- Connects a switch's handle disc to its shaft, with 26° of free turn between them. Datum: the disc's rear face.
- Disc: steel, 2 mm thick, with a 14.1 mm hole in its middle. Hub and disc become one piece.
- Shaft: 12 mm, ending 8 mm behind the datum. A wave washer on its end, 0.5 mm thick, must press on the hub, so that the disc stays where the hand leaves it.
- Cross pin: 5 mm in diameter and 20 mm long, its axis 19 mm behind the datum. It is driven through the shaft after the hub is on, and also keeps the hub from coming off.
- An insulating sleeve on the shaft, 16 mm outside, ends 30 mm behind the datum; the hub closes its way forward.
- Torque: 3.5 N m, either way.
- Indoors, dry. 3,000 a year.

The free turn comes from a slot that is wider than the cross pin. The hub is made from S235 hexagon bar, 17 mm across flats, because this steel welds readily to the disc. The hexagon is 30 mm long and reaches back to the sleeve.

- **Slot:** milled right through two opposite flats, so the pin can be driven in from the side. For 13° each way it is 17 × tan 13° + 5.1/cos 13° ≈ 9.2 mm wide. Its height of 5.6 mm leaves the 5 mm pin free to swing.
- **Load:** the pin meets the slot's ends at the flats, 8.5 mm from the axis. The force on each side is 3.5/(2 × 0.0085) ≈ 206 N.
- **Bore:** drilled, then bored to 12.1 mm with a flat floor, so the hub turns freely on the shaft. It leaves 2.45 mm of wall at the flats. Its floor lies 0.55 mm beyond the shaft's end, which keeps the wave washer pressed. The cone that a drill leaves would let the washer sink in and slacken.
- **Spigot:** turned to 14 mm, it centres the disc and is welded round its edge.

The part in FreeCAD (millimetres):

```python
"""Disc hub. The ends of its slot drive the shaft's cross pin. A wave washer in the bore keeps the disc where it is left.
Z points forward, toward the disc, whose rear face (the brief's datum) is at z = 158."""

import FreeCAD as App
import Part
from FreeCAD import Vector
from math import cos, radians, sin, tan

SLIP = 0.1  # play of the bore on the shaft, and of the pin in the slot's width
LOST_MOTION = 26
SHAFT_D = 12
SHAFT_Z = (4, 150)
HUB_PIN_Z = 139
HUB_PIN_D = 5
HUB_FLOOR = SHAFT_Z[1] + 0.55
HUB_Z = 128
HUB_FLATS = 17
HUB_SPIGOT = 14
HUB_CENTRE = 3
DISC_Z = 158
DISC_T = 2
HUB_SLOT = (HUB_FLATS * tan(radians(LOST_MOTION / 2)) + (HUB_PIN_D + SLIP) / cos(radians(LOST_MOTION / 2)), HUB_PIN_D + 0.6)

# Hexagon with two flats across x
corner = HUB_FLATS / 2 / cos(radians(30))
points = [Vector(corner * cos(radians(a)), corner * sin(radians(a)), HUB_Z) for a in range(30, 390, 60)]
plan = Part.Face(Part.makePolygon(points + points[:1]))
body = plan.extrude(Vector(0, 0, DISC_Z - HUB_Z))

# Spigot for the disc, chamfered at its top
top = DISC_Z + DISC_T + 0.3
spigot = Part.makeCylinder(HUB_SPIGOT / 2, top - DISC_Z, Vector(0, 0, DISC_Z))
spigot = spigot.makeChamfer(0.3, [e for e in spigot.Edges if e.CenterOfMass.z > top - 0.01])
body = body.fuse(spigot).removeSplitter()

# Centre mark
depth = HUB_CENTRE / 2 * tan(radians(30))
centre = Part.makeCone(0, HUB_CENTRE / 2, depth, Vector(0, 0, top - depth))

# Bore for the shaft
bore = Part.makeCylinder((SHAFT_D + SLIP) / 2, HUB_FLOOR - HUB_Z, Vector(0, 0, HUB_Z))

# Slot for the cross pin, right through along x
r = HUB_SLOT[1] / 2
y = HUB_SLOT[0] / 2 - r
x = -HUB_FLATS
low, high = HUB_PIN_Z - r, HUB_PIN_Z + r
outline = Part.Wire([
    Part.LineSegment(Vector(x, -y, low), Vector(x, y, low)).toShape(),
    Part.Arc(Vector(x, y, low), Vector(x, y + r, HUB_PIN_Z), Vector(x, y, high)).toShape(),
    Part.LineSegment(Vector(x, y, high), Vector(x, -y, high)).toShape(),
    Part.Arc(Vector(x, -y, high), Vector(x, -y - r, HUB_PIN_Z), Vector(x, -y, low)).toShape(),
])
slot = Part.Face(outline).extrude(Vector(2 * HUB_FLATS, 0, 0))

result = body.cut(centre).cut(bore).cut(slot)
Part.show(result)
```
